- Job: hold the plain cut end of a 4.8 mm wire rope against the outer face of a winch drum's flange.
- Datum: the axis of a 1/4-20 bolt through the flange, 35.5 mm from the drum's axis. The bolt stands 10.2 mm out of the flange. Its nut is 4 mm high and 11.1 mm across flats.
- The rope comes through a slot that ends 29 mm from the bolt. It passes close beside the bolt, square to the drum's radius.
- Room: the frame wall is 13.6 mm from the flange, which turns past it. Toward the drum's axis, the barrel begins 19 mm from the bolt.
- Load: 4,450 N on the rope. Four wraps stay on the barrel; at 0.1 friction they leave 4,450 N / e^2.51 = 360 N here.
- Used in rain, and undone by the customer to change rope.
- Quantity: 3,000 a year.

Height is scarce here: rope, clamp and nut must fit on 10.2 mm of bolt. A channel of 1.5 mm sheet leaves at least 3.9 mm of thread for the 4 mm nut, and 3.3 mm between nut and wall.

I cut it by laser and form both legs at once in a small U-shaped die. At 4.3 mm they are too short for a press brake: the 8 mm V-die for this radius needs legs of about 5.5 mm. The sheet is HC340LA, a cold-rolled steel that yields at 340 MPa or more. It takes an inside radius of 1.2 mm, less than its own thickness. It is zinc plated.

The channel is 21 mm wide and 16 mm long. Inside it measures 18 mm, so each side of the bolt has 5.8 mm for the 4.8 mm rope. Inside depth is only 2.8 mm, so the web presses on the rope. The rope passes under it twice: its end goes under one side of the clamp, turns back in a loop about 25 mm wide, flat on the flange, and goes under the other side. The clamp then lies level, and each leg reaches 2.8 mm down the rope's side and keeps it in.

At the same 0.1 friction on two sides, 360 N needs 360 / 0.2 = 1.8 kN of squeeze. The clamp can't give that on one strand: it tips until its far leg stands on the flange. The rope lies about 6 mm from the bolt and the far leg's foot 10.5 mm, so the leg takes 1.8 x 6 / 10.5 = 1.03 kN. It stands 5 mm outside the nut's edge, which puts 5.1 N·m on a web 16 mm wide and 1.5 mm thick: 860 MPa, where HC340LA yields by 420 MPa. That is why the rope passes under both sides. The slack loop passes little pull on to the second strand, so the first must still hold all 360 N, and the nut must squeeze each with 1.8 kN. That puts 3.6 kN on the bolt, or 175 MPa. The loop can spring the strands apart, against the legs. With the clamp's play on its bolt, a strand then lies up to 1.3 mm outside the nut's edge, which puts 2.3 N·m on the web. The softest DC01, at 140 MPa, folds at 140 x 16 x 1.5^2 / 4 = 1.3 N·m; HC340LA takes 340 x 16 x 1.5^2 / 4 = 3.1 N·m. The customer fits the new rope, so I ask for the loop to be shown in the winch's manual. The 6.8 mm hole clears the bolt.

CAD program (CadQuery, mm):

```python
"""Rope clamp, of HC340LA sheet. The rope passes under it twice, once on each side of the bolt."""

import cadquery as cq

CLAMP_HOLE = 6.8
CLAMP_W, CLAMP_L, CLAMP_T, CLAMP_H, CLAMP_BEND = 21, 16, 1.5, 4.3, 1.2

channel = (
    cq.Workplane("XY")
    .box(CLAMP_W - 2 * CLAMP_T, CLAMP_L, CLAMP_H - CLAMP_T, centered=(True, True, False))
    .edges("|Y and >Z")
    .fillet(CLAMP_BEND)
)

clamp = (
    cq.Workplane("XY")
    .box(CLAMP_W, CLAMP_L, CLAMP_H, centered=(True, True, False))
    .edges("|Y and >Z")
    .fillet(CLAMP_BEND + CLAMP_T)
    .cut(channel)
    .faces(">Z")
    .workplane(origin=(0, 0, CLAMP_H))
    .hole(CLAMP_HOLE)
)

result = clamp
```
